- Top deck and rear wall of a round indoor robot vacuum, 315 mm across; 50,000 a year.
- Datum: floor under the centre, z up, front at -y.
- Chassis: rim at z 23, with a locating lip of radius 154.8 round the rear. Screws come from below at (±71, -112), (±141.5, 13), (±63, 109), from z 54.
- The front rim is a separate bumper. Its trim ring reaches in to radius 140, top at z 67.3, and moves back 4 mm.
- Lid: radius 144.5, underside z 72.8, on 2 mm pins at y 141.8, z 70; knuckles at x ±12 to ±22. When open, two tails 11 mm ahead of the pins stop against the shell; 7 N acts 286 mm from the hinge.
- A bin stands on the chassis at z 13.8: 142 wide from y -16 to 62, with a nose 74 wide to y -50, and latches to x ±76.3.
- Two keys at y -81 and -103 under a 49.5 mm film at z 75.35.
- 4.5 l/s of air leaves at the rear. The fan blows into a chamber between two walls on the chassis, at x ±72 and up to z 63.2, and the shell shuts it above them.
- The fan duct, 94 wide and up to z 63, meets the bin from behind through the well's rear wall, and its gasket pushes the bin forward. The bin switch's lead passes the well's foot at (39, -22.5).
- A blue trim ring like the bumper's is staked on round the rear, by six 2.5 mm pegs at radius 144.6.
- Main switch and charging jack sit in a bezel 36 x 17 in the outer wall, at (-112, 101), z 35.
- Two magnets 6 x 2 at (0, -125), one in the shell and one in the lid, keep the lid shut.
- The wheel springs lie on pegs at x ±125.5, z 62, and the shell keeps them from slipping off outward.

The shell must be wall, deck, bin well and hinge at once, so I mould it in ABS. The deck and outer wall are 2.5 mm thick and the well's walls 2 mm. The well is open below and ends 0.4 mm above the chassis floor, so the bin stands on the chassis.

At the front the deck's edge stops at z 68, which lets the bumper's ring slide under it with 0.7 mm to spare. The lid's tails press up on the deck with 7 x 286 / 11 = 180 N, shared between two places, while lugs on the drum's wall hold the pins.

Air leaves through eleven slots, 3 by 24 mm. Together they open 770 mm², which gives 5.8 m/s. All of them run parallel to y, so one slide forms them. A raised turret carries the film, with a shallow dish over each key so that the film can give. Six bosses take the screws from below.

The model, in CadQuery:

```python
"""Upper shell."""

import math
import cadquery as cq

SIDES = (1, -1)
DRAFT = 1
DEEP_DRAFT = 0.6
SHUT_DRAFT = 3  # of edges along which the cavity shuts on the core
SKIN, WALL, RIB = 2.5, 2, 1.3
COVE = 0.5  # radius of a corner between walls, as a share of the wall
BOSS = 6.4
PILOT = 2.3
SMALL_BOSS = 5
SMALL_PILOT = 1.75
BODY_R, HEIGHT = 157.5, 76
RIM_R, RIM_Z, SEAM_Z = 157, 75, 23  # top of the white wall, and its seam with the black band
BAND_Z = 16
BREAK = 2.3  # half the gap between bumper and shell
TROUGH_Z, TROUGH_FLAT_R, TROUGH_BEND, RING_T = 67.3, 146, 11, 1.8  # blue ring: lowest top, end of its flat, radius of its rise
DRUM_R, DRUM_Z, DECK_Z = 142, 68, 72  # the drum under the lid, its lower edge at the front, its top
FLANGE_Z = TROUGH_Z - RING_T - WALL
LAP_Z, LAP_GAP = (SEAM_Z + 2.5, FLANGE_Z - 1.2), 3  # the ends of the bumper swing in by this gap
LAP_R = BODY_R - SKIN - LAP_GAP
RING_PEG, RING_PEG_R, RING_PEGS = 2.5, 144.6, (-80, -55, -22, 22, 55, 80)
PANEL_D = 50
PANEL_Y = -92
PANEL_Z = 75.35
VENTS, VENT_PITCH, VENT_W, VENT_H, VENT_Z = 11, 8, 3, 24, 44
HINGE_Y = 141.8
HINGE_Z = 70
HINGE_X = (12, 22)
HINGE_LUG_R = 2.1
CRADLE_W = 3
BRIDGE_W = 3.5
TAIL_T = 5
MAGNET_D, MAGNET_H, MAGNET_Y, MAGNET_Z = 6, 2, -125, 70.8
FLOOR_Z = 11
FLOOR_T = 2.8
INSIDE_Z = FLOOR_Z + FLOOR_T
CHAMBER_X = 72
CHAMBER_Z = FLANGE_Z - 0.3
DECK_RIBS = ((24, 80, 24, 139, 65), (10.6, 112, 10.6, 140.3, 66), (CHAMBER_X + 2, 60, CHAMBER_X + 2, 119.5, CHAMBER_Z - 1.7), (26, -95, 42, -125, 66), (80, -20, 120, -74, 68),
             (130.4, -8, 130.4, 36, 60))  # from, to, lower edge; the last keeps the wheel spring on its pegs
WELLS = ((71, -112), (141.5, 13), (63, 109))
WELL_Z = 54
PIN_D = 2
PIN_PLAY = 0.2
BIN_SWITCH_Y = -21.5
BIN_X, BIN_Y, BIN_Z, BIN_LEAN = 71, (-16, 58), 64, 5  # the rear wall leans, so that it wedges on its gasket
BIN_NOSE_X = 37
BIN_NOSE_Y = -50
BIN_PLAY = 1.2
BIN_R = 4
BIN_BACK = BIN_Y[1] + (BIN_Z - INSIDE_Z) * math.tan(math.radians(BIN_LEAN))
BIN_STOP_X = 55
WELL_BACK = BIN_BACK + 1.6
LATCH_Y = 24
LATCH_W = 20
LATCH_Z = 48
LATCH_LIP = 4
DUCT_X = 47
PLENUM_Y = 76
PLENUM_Z = 63
KEY_PITCH = 22
KEY_D = 13
KEY_H = 5.3
KEY_SCREW_X = 14
KEY_DISH_D, KEY_DISH_H = 20, 0.6  # the film lies free over each key, and gives at 2 N
PLATE_AT = -132
PLATE_R = 150.3
BEZEL = (36, 17)
CONTROLS_Z = 35


def tan(degrees):
    return math.tan(math.radians(degrees))


def polar(r, degrees):
    return r * math.cos(math.radians(degrees)), r * math.sin(math.radians(degrees))


def both(*places):
    return [(s * x, y) for x, y in places for s in SIDES]


def figure(points, r=0):
    """A polygon with rounded corners."""
    outline = cq.Sketch().polygon([*points, points[0]])
    return outline.vertices().fillet(r).reset() if r else outline


def oblong(x0, x1, y0, y1, r=0):
    return figure([(x0, y0), (x1, y0), (x1, y1), (x0, y1)], r)


def symmetric(half):
    return [*half, *[(-x, y) for x, y in half[::-1]]]


def rounded(section, *corners):
    """Rounds the corners that are nearest to the given points, each by its own radius."""
    for (x, y), r in corners:
        section = section.reset().vertices(cq.NearestToPointSelector((x, y, 0))).fillet(r)
    return section.reset()


def pad(outline, z0, z1, draft=DRAFT):
    """Extrudes an outline from z0 up or down to z1; it narrows on the way by the draft."""
    prism = cq.Workplane("XY").placeSketch(outline).extrude(abs(z1 - z0), taper=draft)
    return (prism if z1 > z0 else prism.mirror("XY")).translate((0, 0, z0))


def post(places, d, z0, z1, draft=DEEP_DRAFT):
    """Round posts or holes, d across at z0 and narrowing to z1."""
    height, way = abs(z1 - z0), cq.Vector(0, 0, 1 if z1 > z0 else -1)
    if draft:
        body = cq.Solid.makeCone(d / 2, d / 2 - height * tan(draft), height, dir=way)
    else:
        body = cq.Solid.makeCylinder(d / 2, height, dir=way)
    return cq.Workplane(obj=cq.Compound.makeCompound([body.moved(cq.Location((x, y, z0))) for x, y in places]))


def bore(places, d, z0, z1):
    return post(places, d, z0, z1, 0)


def pilot(places, d, mouth, end):
    """Cored holes for thread-forming screws, with a lead-in."""
    hole = post(places, d, mouth, end, DEEP_DRAFT if end - mouth > 8 else 0)
    return hole.union(post(places, d + 0.8, mouth, mouth + 0.5, 45))


def spin(section):
    """Revolves a section, drawn as (radius, height), about z."""
    return cq.Workplane("XZ").placeSketch(section).revolve(360, (0, 0, 0), (0, 1, 0))


def across(section, x0, x1):
    """Extrudes a section, drawn as (y, z), along x."""
    return cq.Workplane("YZ", origin=(x0, 0, 0)).placeSketch(section).extrude(x1 - x0)


CENTRE = [(0, 0)]
WELL_PLACES = both(*WELLS)
REAR_PEGS = [polar(RING_PEG_R, a + 90) for a in RING_PEGS]
KEY_PLACES = [(0, PANEL_Y + s * KEY_PITCH / 2) for s in SIDES]
KEY_SCREWS = both((KEY_SCREW_X, PANEL_Y))
under = DECK_Z - SKIN


def bend(r, degrees):
    """A point on the rise of the trough."""
    x, z = polar(r, degrees)
    return TROUGH_FLAT_R + x, TROUGH_Z + TROUGH_BEND + z


def bend_end(r, top, foot):
    """Where the rise of the trough meets the line that runs down from top to foot."""
    length = math.dist(top, foot)
    ux, uz = (foot[0] - top[0]) / length, (foot[1] - top[1]) / length
    dx, dz = top[0] - TROUGH_FLAT_R, top[1] - TROUGH_Z - TROUGH_BEND
    way = math.sqrt(r ** 2 - (dx * uz - dz * ux) ** 2) - dx * ux - dz * uz
    return top[0] + way * ux, top[1] + way * uz


def rear_section():
    """The white wall with its rim, the flange that carries the blue ring, and the drum."""
    rim, knee, foot = (RIM_R - WALL + 0.1, RIM_Z), (RIM_R - SKIN, TROUGH_Z), (BODY_R - SKIN, SEAM_Z)
    upper, lower = TROUGH_BEND + RING_T, TROUGH_BEND + RING_T + WALL
    seat, edge = TROUGH_Z - RING_T, DECK_Z - 0.6
    lean = (DECK_Z - FLANGE_Z) * tan(DRAFT) * (edge - seat) / (edge - FLANGE_Z)
    outline = (
        cq.Workplane("XY")
        .moveTo(0, under)
        .lineTo(DRUM_R - WALL, under)
        .lineTo(DRUM_R - WALL + (under - FLANGE_Z) * tan(DRAFT), FLANGE_Z)
        .lineTo(TROUGH_FLAT_R, FLANGE_Z)
        .threePointArc(bend(lower, -75), bend_end(lower, knee, foot))
        .lineTo(*foot)
        .lineTo(BODY_R, SEAM_Z)
        .lineTo(RIM_R, RIM_Z)
        .lineTo(*rim)
        .lineTo(*bend_end(upper, rim, knee))
        .threePointArc(bend(upper, -75), (TROUGH_FLAT_R, seat))
        .lineTo(DRUM_R + lean, seat)
        .lineTo(DRUM_R, edge)
        .lineTo(DRUM_R - 0.6, DECK_Z)
        .lineTo(0, DECK_Z)
        .close()
    )
    return rounded(
        cq.Sketch().face(outline.val()),
        ((RIM_R, RIM_Z), 0.5),
        (rim, 0.5),
        ((RIM_R - SKIN, TROUGH_Z + 1.5), COVE * SKIN),
        ((RIM_R - SKIN, TROUGH_Z - 1), SKIN / 4),  # more would sink the white wall
        ((DRUM_R - WALL, under), COVE * SKIN),
        ((DRUM_R, seat), COVE * WALL),
    )


def drum_section():
    section = figure([(0, under), (DRUM_R - WALL, under), (DRUM_R - WALL + (under - DRUM_Z) * tan(DRAFT), DRUM_Z),
                      (DRUM_R + (DECK_Z - DRUM_Z) * tan(DRAFT), DRUM_Z), (DRUM_R, DECK_Z - 0.6), (DRUM_R - 0.6, DECK_Z), (0, DECK_Z)])
    return rounded(section, ((DRUM_R - WALL, under), COVE * SKIN))


def bin_outline(grow, back):
    x, nose_x, y = BIN_X + grow, BIN_NOSE_X + grow, BIN_Y[0] - grow
    return figure(symmetric([(nose_x, BIN_NOSE_Y - grow), (nose_x, y), (x, y), (x, back + grow)]), BIN_R)


def bin_well(grow, floor):
    """The well, with a pocket at each side for the latch of the bin's cover."""
    x, y = BIN_X + LATCH_LIP + 3.2 + grow, LATCH_W / 2 + 2 + grow
    pocket = pad(oblong(-x, x, LATCH_Y - y, LATCH_Y + y, 2 + grow), DECK_Z, LATCH_Z - LATCH_LIP - 4.5 - grow)
    pocket = pocket.faces("<Z").edges().fillet(COVE * WALL + grow)
    well = pad(bin_outline(BIN_PLAY + grow, WELL_BACK), DECK_Z, floor, DEEP_DRAFT).union(pocket)
    if grow:
        side = BIN_X + BIN_PLAY + grow

        def in_corner(edge):
            c = edge.Center()
            return side - 0.5 < abs(c.x) < side + 0.1 and abs(c.y - LATCH_Y) < y + 0.1 and floor + 1 < c.z < DECK_Z - 1

        well = well.edges().filter(in_corner).fillet(COVE * WALL)
    return well


def bin_stops():
    """Two ribs in the well take the thrust of the filter gasket; their ramps lead the bin in."""
    wall, foot, knee = BIN_Y[0] - BIN_PLAY - 0.5, INSIDE_Z + 0.4, BIN_Z - 5
    face = [(BIN_Y[0] - 0.04 + (BIN_Z - z) * tan(DRAFT), z) for z in (foot, knee)]
    return (
        pad(oblong(BIN_STOP_X - 1.3, BIN_STOP_X + 1.3, wall - 1, BIN_Y[0] + 2), foot, BIN_Z, DEEP_DRAFT)
        .mirror("YZ", union=True)
        .intersect(across(figure([(wall, foot), *face, (wall, BIN_Z)]), -BIN_X, BIN_X))
    )


def lap_section(front):
    low, top = LAP_Z[0], TROUGH_Z - 0.1
    return figure([(front + 0.5, low), (2 * BREAK, low), (2 * BREAK + 0.5, top), (front, top)])


def underlap(grow, front):
    """At each break the shell reaches nearly to the bumper's end, behind the line of its wall and below its flange, and hides the inside. Grown, it is the web that carries this lap."""
    (low, top), t, inner, outer = LAP_Z, 1.5, DRUM_R + 1.5 - grow, LAP_R + (LAP_GAP + 0.6) * grow
    lean = (top - low) * tan(SHUT_DRAFT)
    lap = spin(figure([(inner, top - t), (LAP_R - t - lean, top - t), (LAP_R - t, low), (outer, low), (outer - (0.45 if grow else lean), top + 4.7 * grow),
                       (inner - grow, top + 1.7 * grow)]))
    return lap.intersect(across(lap_section(front), -170, 170))


def hinge_window(grow=0):
    return oblong(HINGE_X[0] - 0.1 - grow, HINGE_X[1] + 0.1 + grow, HINGE_Y - 4.5 - grow, HINGE_Y + TAIL_T + 1 + grow)


def tail_room():
    """Under the hinge pins, the windows flare downward."""
    foot = FLANGE_Z - 0.3
    return pad(hinge_window((HINGE_Z - foot) * tan(SHUT_DRAFT) - 0.12), foot, HINGE_Z, SHUT_DRAFT)


def hinge_lugs():
    """At both sides of the left knuckle, on the drum's wall."""
    root, r = FLANGE_Z + 0.5, HINGE_LUG_R
    return (
        cq.Workplane("YZ", origin=(0, HINGE_Y, HINGE_Z))
        .moveTo(-4, root - HINGE_Z)
        .lineTo(r + 0.1, root - HINGE_Z)
        .lineTo(r, 0)
        .threePointArc((0, r), (-math.sqrt(r ** 2 - (r - 0.3) ** 2), r - 0.3))
        .lineTo(-4, r - 0.3)
        .close()
        .extrude(2 * HINGE_X[1])
        .intersect(pad(oblong(HINGE_X[0] - CRADLE_W - 1, HINGE_X[1] + CRADLE_W + BRIDGE_W + 0.2, DRUM_R - 10, BODY_R), root, RIM_Z, SHUT_DRAFT))
        .cut(bore(CENTRE, 2 * DRUM_R - WALL, FLANGE_Z, RIM_Z))
    )


def pin_groove(bridge):
    """The left hinge pin lies in cradles that are open at the top, and its outer end under a bridge."""
    r, split = (PIN_D + PIN_PLAY) / 2, HINGE_X[1] + CRADLE_W
    start, end, depth = (split, split + BRIDGE_W + 0.3, FLANGE_Z - 0.3 - HINGE_Z) if bridge else (HINGE_X[0] - CRADLE_W - 1.5, split, 3)
    mouth = r + abs(depth) * tan(DEEP_DRAFT)
    groove = (
        cq.Workplane("YZ", origin=(start, HINGE_Y, HINGE_Z))
        .moveTo(r, 0)
        .lineTo(mouth, depth)
        .lineTo(-mouth, depth)
        .lineTo(-r, 0)
        .threePointArc((0, -math.copysign(r, depth)), (r, 0))
        .close()
        .extrude(end - start)
    )
    if bridge:
        groove = groove.intersect(pad(oblong(0, end, DRUM_R - 10, BODY_R), HINGE_Z + depth, DECK_Z, SHUT_DRAFT))
    return groove


def well_notches():
    """For the fan duct, and for the lead of the bin switch."""
    half = DUCT_X + 0.5 + (PLENUM_Z - INSIDE_Z) * tan(SHUT_DRAFT)
    duct = pad(oblong(-half, half, BIN_Y[1], PLENUM_Y), INSIDE_Z, PLENUM_Z + 0.6, SHUT_DRAFT)
    lead = pad(oblong(BIN_NOSE_X - 3.2, BIN_NOSE_X + 6.2, BIN_SWITCH_Y - 5.2, BIN_SWITCH_Y + 1.2), INSIDE_Z, INSIDE_Z + 7, SHUT_DRAFT)
    return duct.union(lead)


def plate_notch():
    half = BEZEL[0] / 2 + 0.3 + (CONTROLS_Z - SEAM_Z) * tan(SHUT_DRAFT)
    notch = pad(oblong(-half, half, -BODY_R - 2, -PLATE_R), SEAM_Z, CONTROLS_Z + BEZEL[1] / 2 + 0.1, SHUT_DRAFT)
    return notch.rotate((0, 0, 0), (0, 0, 1), PLATE_AT)


# rear half of the ring, cut off at the break, and the whole drum
shell = (
    spin(rear_section())
    .union(underlap(1, 0))
    .cut(pad(oblong(-170, 170, -170, BREAK + 0.3), HEIGHT, BAND_Z - 1, DEEP_DRAFT))
    .union(underlap(0, 0.5 - BREAK))
    .union(spin(drum_section()))
)

# well of the bin, and ribs under the deck
shell = shell.union(bin_well(WALL, INSIDE_Z + 0.4))
shell = shell.edges(cq.selectors.BoxSelector((-85, -60, under - 0.1), (85, 75, under + 0.1), boundingbox=True)).fillet(COVE * SKIN)
for x0, y0, x1, y1, crest in DECK_RIBS:
    length, thickness = math.hypot(x1 - x0, y1 - y0), RIB + 0.3
    rib = (
        pad(oblong(-length / 2, length / 2, -thickness / 2, thickness / 2), under + 0.5, crest, DEEP_DRAFT)
        .rotate((0, 0, 0), (0, 0, 1), math.degrees(math.atan2(y1 - y0, x1 - x0)))
        .translate(((x0 + x1) / 2, (y0 + y1) / 2, 0))
    )
    shell = shell.union(rib).union(rib.mirror("YZ"))
shell = shell.cut(bin_well(0, INSIDE_Z)).union(bin_stops()).cut(well_notches())

# turret under the button panel
turret = [(0, PANEL_Y)]
shell = (
    shell.union(post(turret, PANEL_D - 0.3, under, PANEL_Z, DRAFT))
    .cut(post(turret, PANEL_D - 2 * WALL, under, PANEL_Z - WALL, DRAFT).faces(">Z").edges().fillet(COVE * WALL))
    .union(post(KEY_SCREWS, SMALL_BOSS, PANEL_Z - WALL, PANEL_Z - KEY_H))
    .cut(pilot(KEY_SCREWS, SMALL_PILOT, PANEL_Z - KEY_H, PANEL_Z))
    .cut(bore(KEY_PLACES, KEY_D, PANEL_Z - WALL, PANEL_Z))
    .cut(bore(KEY_PLACES, KEY_DISH_D, PANEL_Z, PANEL_Z - KEY_DISH_H))
)

# screw bosses; those at the sides hang from the flange
inner = [p for p in WELL_PLACES if math.hypot(*p) < DRUM_R - BOSS]
outer = [p for p in WELL_PLACES if p not in inner]
shell = (
    shell.union(post(inner, BOSS + 0.3, under + 0.5, WELL_Z))
    .union(post(outer, BOSS + 0.2, FLANGE_Z + WALL - 0.3, WELL_Z))
    .union(bore(outer, BOSS + 0.2, FLANGE_Z, under + 0.5).intersect(bore(CENTRE, 2 * DRUM_R - WALL, FLANGE_Z, DECK_Z)))
    .cut(pilot(inner, PILOT, WELL_Z, under))
    .cut(pilot(outer, PILOT, WELL_Z, FLANGE_Z + 0.5))
)

# seat of the lid's magnet
magnet = [(0, MAGNET_Y)]
shell = (
    shell.union(post(magnet, MAGNET_D + 7, under, MAGNET_Z - MAGNET_H - 1.8, 20))
    .cut(bore(magnet, MAGNET_D + 4, DECK_Z, MAGNET_Z - 0.2))
    .cut(bore(magnet, MAGNET_D + 0.1, MAGNET_Z, MAGNET_Z - MAGNET_H - 0.2))
)

# hinge, with a window for each knuckle and its tail
lugs = hinge_lugs()
shell = shell.union(lugs).union(lugs.mirror("YZ"))
for opening in (pad(hinge_window(), RIM_Z, HINGE_Z), tail_room(), pin_groove(False), pin_groove(True)):
    shell = shell.cut(opening).cut(opening.mirror("YZ"))

# holes for the pegs of the blue ring, vents, and the notch for the plate
vent_slots = (
    cq.Workplane("XZ", origin=(0, DRUM_R, VENT_Z))
    .rarray(VENT_PITCH, 1, VENTS, 1)
    .slot2D(VENT_H, VENT_W, 90)
    .extrude(-(BODY_R - DRUM_R + 1))
)
shell = shell.cut(bore(REAR_PEGS, RING_PEG + 0.1, FLANGE_Z - 1, TROUGH_Z)).cut(vent_slots).cut(plate_notch())

result = shell
```
